Close the back of a drone's camera ball, so that it keeps out rain yet opens with a screwdriver. All sizes in mm from the ball's centre; x left, y aft, z up.

The front half is a 120 sphere with 2 walls and flat sides at x = ±53. It ends at y = 0 under a 1.5 foam gasket, to be squeezed to 1; its centring lip reaches y = 3, 2.3 inside the outer skin. Its three posts, at (x, z) = (0, 42) and (±22, −26), press on a 2 thick metal plate whose back is at y = 26. Tapping screws 2.9 x 13, heads 5.5 across, go into them from behind.

On the x axis a 35 motor and an 8 axle enter, each in a 2 mm O-ring at x = 42 and −50.6. A yoke passes at y = 63 and x = ±54; its 26 wide arm at −x, running aft, must stop the ball at 32° up. Air inside must follow height and temperature. 60 a year.

The screws set the shape. They are only 13 mm long, and the metal plate lies deep inside the ball. So three wells, 7 mm inside and 9.4 mm outside, lead in from the skin to 2 mm floors that bear on the plate. The screws clamp floor, plate and front posts together, with 9 mm of thread in the posts, and their heads sit below the surface.

The screws pass inside the gasket, which therefore can't seal their 3.4 mm holes. When the camera looks down, the wells face up and fill with rain, which would creep under dry heads into the ball. So I bed each head in non-setting sealant, on the ring of floor, 1 mm wide, that it covers round its hole. A screwdriver still opens the ball, but whoever closes it must wipe off the old sealant and lay it afresh.

I print it in PA12 powder, which forms the wells and the half-grooves for the O-rings without tools. The wall is 2 mm, like the front's, so the skins meet evenly. The edge starts at y = 1, which squeezes the gasket by a third. The grooves are 38.2 and 11.2 mm across and squeeze the rings by 0.4 mm.

A 3 mm hole in the flat side lets the ball breathe through a stuck-on membrane. On the same side, a 5 mm lug, 4 mm high, meets the yoke's arm at 32° up.

The model, in CadQuery:

```python
"""Ball rear."""

import math
import cadquery as cq

CLEAR = {2: 2.4, 2.5: 2.9, 3: 3.4, 4: 4.5}  # clearance holes
RING_CORD, GROOVE_W = 2, 2.6  # all O-rings
BALL_D = 120
BALL_WALL = 2
BALL_FLAT = 53
BALL_SCREWS = [(0, 42), (22, -26), (-22, -26)]  # inside the gasket: each head is bedded in non-setting sealant
BALL_POST_D = 7
BALL_LIP_T = 1.2
BALL_SEAM = 1
BALL_SQUEEZE = 0.4
BREATHER_AT = (12, -15)
BREATHER_HOLE = 3
TILT_STOPS, TILT_LUG_R, TILT_LUG_D, TILT_LUG_H = (-32, 112), 23, 5, 4  # two lugs on the ball meet the yoke
SERVO_D = 35
BAR_W = 26
IDLER = (8, 16, 5)
CRADLE_T = 2
CRADLE_WEB = 24
GLANDS = [(SERVO_D, 39, 42, 42), (IDLER[0], -48.2, -50.6, 15)]  # O-rings on the tilt rotor and the axle: shaft, the boss's inner end, the groove's middle, the boss's diameter
SIDES = (1, -1)


def sin(degrees):
    return math.sin(math.radians(degrees))


def cos(degrees):
    return math.cos(math.radians(degrees))


def polar(r, bearing, side=0):
    """The point r out along a bearing and side to its left."""
    return (r * cos(bearing) - side * sin(bearing), r * sin(bearing) + side * cos(bearing))


def rod(start, end, d):
    """A cylinder on the X axis from start to end."""
    return cq.Workplane("ZY", origin=(start, 0, 0)).circle(d / 2).extrude(start - end)


def ball_body(inset):
    slab = cq.Workplane("XY").box(2 * (BALL_FLAT - inset), 2 * BALL_D, 2 * BALL_D)
    return cq.Workplane("ZY").sphere(BALL_D / 2 - inset).intersect(slab)


def groove_d(shaft):
    return shaft + 2 * (RING_CORD - BALL_SQUEEZE)


def ball_openings():
    """The ways for the tilt motor and the axle, each with its O-ring's groove."""
    openings = cq.Workplane("XY")
    for shaft, end, groove, _ in GLANDS:
        openings = openings.add(
            rod(end, math.copysign(BALL_D, end), shaft + 2)
            .union(rod(groove - GROOVE_W / 2, groove + GROOVE_W / 2, groove_d(shaft)))
        )
    return openings.combine()


def ball_shell():
    """Both halves in one, with the lugs that end the tilt."""
    reach = math.degrees(math.asin((BAR_W + TILT_LUG_D) / 2 / TILT_LUG_R))
    shell = ball_body(0).cut(ball_body(BALL_WALL))
    for _, end, _, boss in GLANDS:
        shell = shell.union(rod(end, math.copysign(BALL_FLAT - BALL_WALL / 2, end), boss))
    lugs = (
        cq.Workplane("YZ", origin=(-BALL_FLAT, 0, 0))
        .pushPoints([polar(TILT_LUG_R, side * reach - stop) for side, stop in zip(SIDES, TILT_STOPS)])
        .circle(TILT_LUG_D / 2)
        .extrude(-TILT_LUG_H)
    )
    return shell.union(lugs)


def at_screws(start, d):
    """Cylinders at the screws, from y = start out past the ball."""
    return (
        cq.Workplane("XZ", origin=(0, start, 0))
        .pushPoints(BALL_SCREWS)
        .circle(d / 2)
        .extrude(-BALL_D / 2)
    )


seat = CRADLE_WEB + CRADLE_T
wells = at_screws(seat, BALL_POST_D + 2 * BALL_LIP_T).intersect(ball_body(BALL_WALL / 2))

rear = (
    cq.Workplane("XY", origin=(0, BALL_SEAM, 0))
    .box(2 * BALL_D, BALL_D, 2 * BALL_D, centered=(True, False, True))
)
breather = (
    cq.Workplane("YZ", origin=(-BALL_FLAT, 0, 0))
    .moveTo(*BREATHER_AT)
    .circle(BREATHER_HOLE / 2)
    .extrude(BALL_WALL)
)

half = ball_shell().intersect(rear).union(wells).cut(ball_openings()).cut(breather)
for start, d in ((seat, CLEAR[3]), (seat + BALL_WALL, BALL_POST_D)):
    half = half.cut(at_screws(start, d))

result = half
```
